- Part of a drone's scanner gimbal: the pan motor turns it, and it carries the roll motor behind the scanner.
- Datum: the point where the three axes cross; z up, y aft.
- Pan motor's face: z = 86, facing down. Roll motor's face: y = 99, facing aft. Both motors are 36 mm across, with at least four M2.5 threads on an 11 mm radius and a 16 mm hub that stands 6 mm out and carries the cable.
- An 11-wire lead runs from the first hub to the second, and must be covered but reachable.
- Upward, the scanner sweeps 72 mm round the datum.
- Fixed parts hang down to z = 79 from 65 mm off the pan axis outward.
- Load: 0.93 kg, centred on the pan axis, at 3 g.
- Turns ±320°; rain. 5,000 a year.

The arm must pass under the hanging parts and over the scanner. It runs level to y = 22, then falls at 30°. At y = 70 its back is at z = 58, well under the limit of 79; a level arm would strike there when it pans.

Its section is a channel 10 mm deep with 1.8 mm walls, open below; square to the slope it is 8.7 mm deep, with a 1.6 mm roof. It takes the 6 mm hub and the lead, and a screwed cover can close it. The far end turns down into a shallow cup, 9 mm deep, for the roll motor's hub, with a window between the two for the lead.

The load is 27 N, 99 mm from the roll motor's face, so 2.7 N m bends the channel's narrow end. Its section modulus there is about 64 mm³, which gives 42 MPa; cast A380 yields near 160.

Die casting forms channel, bend and cup in one piece, with two slides for the cup. Motor holes and the M2 cover threads are drilled afterwards.

CAD program (FreeCAD, mm):

```python
"""Pan arm."""

import math
import FreeCAD as App
import Part
from FreeCAD import Vector

X, Y, Z = Vector(1, 0, 0), Vector(0, 1, 0), Vector(0, 0, 1)
PITCH = {2: 0.4, 2.5: 0.45, 3: 0.5}  # ISO metric coarse threads
CLEAR = {2: 2.4, 2.5: 2.9, 3: 3.4}  # ISO 273 clearance holes
WALL, SHELL = 1.6, 1.8  # the cup's sides; the channel's walls and the cup's floor
CORNER = 0.8
BOSS_D = 6
SERVO_HIGH = 14
SERVO_HUB_D = 16
SERVO_SCREW_R = 11
YOKE_Y = 80
YOKE_BAR = (10, 30)
LINK_DEEP = 9
ROLL_Y = YOKE_Y + YOKE_BAR[0] / 2 + SERVO_HIGH
PAN_Z, PAN_KNEE, PAN_SLOPE, PAN_ARM_DEEP = 86, 22, 30, 10
PAN_ARM_PLAN = [(22, -20, 19.5), (10, ROLL_Y + 8, 2)]
ROLL_CUP_PLAN = [(25, -20, 19.5), (12.5, 43.7, 4)]
ROLL_LID_SCREWS, PAN_LID_SCREWS = [(0, -15.5), (10, 23)], [(0, -15.5), (9.5, 66)]


def polar(radius, angle):
    return radius * math.cos(math.radians(angle)), radius * math.sin(math.radians(angle))


def slope(angle):
    return math.tan(math.radians(angle))


def facing(at, way, x):
    """A place whose z points along way."""
    return App.Placement(at, App.Rotation(x, way.cross(x), way, "ZXY"))


def point(place, x=0, y=0, z=0):
    return place.multVec(Vector(x, y, z))


def heading(place, way):
    return place.Rotation.multVec(way)


SERVO_SCREWS = [polar(SERVO_SCREW_R, a) for a in range(45, 360, 90)]
ROLL_CUP = facing(Vector(0, ROLL_Y, 0), Y, Vector(-1, 0, 0))


def peg(at, way, d, length, draft):
    """A round boss or hole, d across at its start and narrowing by the draft."""
    return Part.makeCone(d / 2, d / 2 - length * slope(draft), length, at, way)


def rim(corners, z=0):
    """The lines and arcs through corners (x, y, radius)."""
    points, turns = [Vector(x, y, z) for x, y, _ in corners], []
    for before, at, after, (*_, radius) in zip(points[-1:] + points[:-1], points, points[1:] + points[:1], corners):
        a, b = (before - at).normalize(), (after - at).normalize()
        half = math.acos(a.dot(b)) / 2
        turns.append((at + a * (radius / math.tan(half)),
                      at + (a + b).normalize() * (radius / math.sin(half) - radius),
                      at + b * (radius / math.tan(half))))
    edges = []
    for turn, following, (*_, radius) in zip(turns, turns[1:] + turns[:1], corners):
        if radius:
            edges.append(Part.Arc(*turn).toShape())
        edges.append(Part.LineSegment(turn[2], following[0]).toShape())
    return edges


def centred(wide, high, radius):
    x, y = wide / 2, high / 2
    return [(x, -y, radius), (x, y, radius), (-x, y, radius), (-x, -y, radius)]


def both_sides(half):
    return half + [(-x, y, radius) for x, y, radius in reversed(half)]


def inset(corners, by):
    """An anticlockwise outline, moved inward."""
    moved = []
    for before, (x, y, radius), after in zip(corners[-1:] + corners[:-1], corners, corners[1:] + corners[:1]):
        a = Z.cross(Vector(x - before[0], y - before[1], 0).normalize())
        b = Z.cross(Vector(after[0] - x, after[1] - y, 0).normalize())
        shift = (a + b) * (by / (1 + a.dot(b)))
        moved.append((x + shift.x, y + shift.y, radius and max(radius - math.copysign(1, a.cross(b).z) * by, min(radius / 2, 0.8))))
    return moved


def flank(lower, upper):
    """The flat or conical face between two edges."""
    a, b = lower.Vertexes[0].Point, lower.Vertexes[-1].Point
    d, c = upper.Vertexes[0].Point, upper.Vertexes[-1].Point
    if isinstance(lower.Curve, Part.Circle):
        angle = math.degrees(lower.Length / lower.Curve.Radius)
        return Part.LineSegment(a, d).toShape().revolve(lower.Curve.Center, Z, angle)
    return Part.Face(Part.makePolygon([a, b, c, d, a]))


def crease(body, z):
    """The edges of a body that lie at one height."""
    return [edge for edge in body.Edges if all(abs(v.Z - z) < 1e-5 for v in edge.Vertexes)]


def tiers(levels, place=App.Placement()):
    """A ruled loft through outlines at rising heights: (z, corners)."""
    rims = [rim(corners, z) for z, corners in levels]
    faces = [Part.Face(Part.Wire(rims[0])), Part.Face(Part.Wire(rims[-1]))]
    for lower, upper in zip(rims, rims[1:]):
        faces += [flank(*pair) for pair in zip(lower, upper)]
    skin = Part.makeCompound(faces)
    skin.sewShape()
    return Part.makeSolid(skin.Shells[0]).transformed(place.toMatrix())


def pad(place, wide, high, radius, length, draft=0):
    """An oblong pad, rib or window along the z of a place, narrowing by the draft."""
    corners = centred(wide, high, radius)
    return tiers([(0, corners), (length, inset(corners, length * slope(draft)))], place)


def turned(profile, place):
    """A profile of (radius, z), revolved about the place's z."""
    points = [Vector(r, 0, z) for r, z in profile]
    solid = Part.Face(Part.makePolygon(points + points[:1])).revolve(Vector(0, 0, 0), Z, 360)
    return solid.transformed(place.toMatrix())


def plain(at, along, d, depth, **more):
    return dict(at=at, along=along, d=d, depth=depth, **more)


def tapped(at, along, size, depth):
    return plain(at, along, round(size - PITCH[size], 2), depth + 3 * PITCH[size], tap=size, tap_depth=depth)


def drilled(body, holes):
    """Drilled and tapped holes, each with the drill's point."""
    tools = []
    for hole in holes:
        r, depth = hole["d"] / 2, hole["depth"]
        mouth = [(hole["tap"] / 2, -0.3), (hole["tap"] / 2, hole["tap_depth"]), (r, hole["tap_depth"])] if "tap" in hole else [(r, -0.3)]
        place = App.Placement(hole["at"], App.Rotation(Z, hole["along"]))
        tools.append(turned([(0, -0.3), *mouth, (r, depth), (0, depth + r * slope(31))], place))
    return body.cut(tools)


HUB_HOLE = SERVO_HUB_D + 0.2


def pan_arm_z(y, drop=0):
    return PAN_Z - drop - max(y - PAN_KNEE, 0) * slope(PAN_SLOPE)


def under_pan_arm(drop):
    """All that lies more than drop under the pan arm's back."""
    side = [(-80, -80, 0), (160, -80, 0), (160, pan_arm_z(160, drop), 0), (PAN_KNEE, PAN_Z - drop, 12), (-80, PAN_Z - drop, 0)]
    across = facing(Vector(-80, 0, 0), X, Y)
    return Part.Face(Part.Wire(rim(side))).transformed(across.toMatrix()).extrude(X * 160)


def pan_beam(wall, top, bottom):
    plan = inset(both_sides(PAN_ARM_PLAN), wall)
    beam = tiers([(20, inset(plan, -1.6)), (PAN_Z + 1, plan)])
    beam = beam.common(under_pan_arm(top))
    beam = beam.cut(under_pan_arm(bottom))
    beam = beam.cut(Part.makeBox(60, 130 - ROLL_Y, 100, Vector(-30, ROLL_Y, 0)))
    return beam.removeSplitter()


def pan_lid_place(x, y):
    return App.Placement(Vector(x, y, pan_arm_z(y, PAN_ARM_DEEP)), App.Rotation(X, 180 - PAN_SLOPE * (y > PAN_KNEE)))


def servo_face_holes(place, thick):
    return [plain(point(place, x, y), heading(place, Z), CLEAR[2.5], thick + 0.5) for x, y in SERVO_SCREWS]


PAN_ARM_HOLES = [*servo_face_holes(facing(Vector(0, 0, PAN_Z), Vector(0, 0, -1), X), SHELL), *servo_face_holes(ROLL_CUP, SHELL),
                 *(tapped(point(ROLL_CUP, x, y, LINK_DEEP), Vector(0, -1, 0), 2, 5.5) for x, y in ROLL_LID_SCREWS),
                 *(tapped(point(pan_lid_place(x, y)), heading(pan_lid_place(x, y), Vector(0, 0, -1)), 2, 5.5) for x, y in PAN_LID_SCREWS)]


def roll_cup():
    plan = both_sides(ROLL_CUP_PLAN)
    cup = tiers([(0, inset(plan, -0.3)), (LINK_DEEP, plan)])
    cup = cup.cut(tiers([(SHELL, inset(plan, WALL + 0.4)), (LINK_DEEP, inset(plan, WALL))]))
    cup = cup.makeFillet(CORNER, crease(cup, SHELL))
    return cup.transformed(ROLL_CUP.toMatrix())


def pan_arm_casting():
    room = pan_beam(SHELL, SHELL, PAN_ARM_DEEP + 1)
    for x, y in PAN_LID_SCREWS:
        at = Vector(x + 1.5 * (x > 0), y + (2 if x else -1.5), pan_arm_z(y, 16))
        room = room.cut(pad(facing(at, Z, X), 7.5 if x else 4.8, 8, 2, 20, -2))

    arm = pan_beam(0, 0, PAN_ARM_DEEP).cut(room)
    arm = arm.fuse(roll_cup()).removeSplitter()
    for x, y in ROLL_LID_SCREWS:
        arm = arm.fuse(peg(point(ROLL_CUP, x, y, LINK_DEEP), Vector(0, -1, 0), BOSS_D, LINK_DEEP - 1, -2)).removeSplitter()
    arm = arm.cut(pad(facing(point(ROLL_CUP, 0, 35.7), Y, Vector(-1, 0, 0)), 14, 6, 2, SHELL, -4))  # cable way
    arm = arm.cut(peg(Vector(0, ROLL_Y, 0), Y, HUB_HOLE, SHELL, -4))
    arm = arm.cut(peg(Vector(0, 0, PAN_Z), Vector(0, 0, -1), HUB_HOLE, SHELL, -4))
    return arm


result = drilled(pan_arm_casting(), PAN_ARM_HOLES).removeSplitter()
Part.show(result)
```
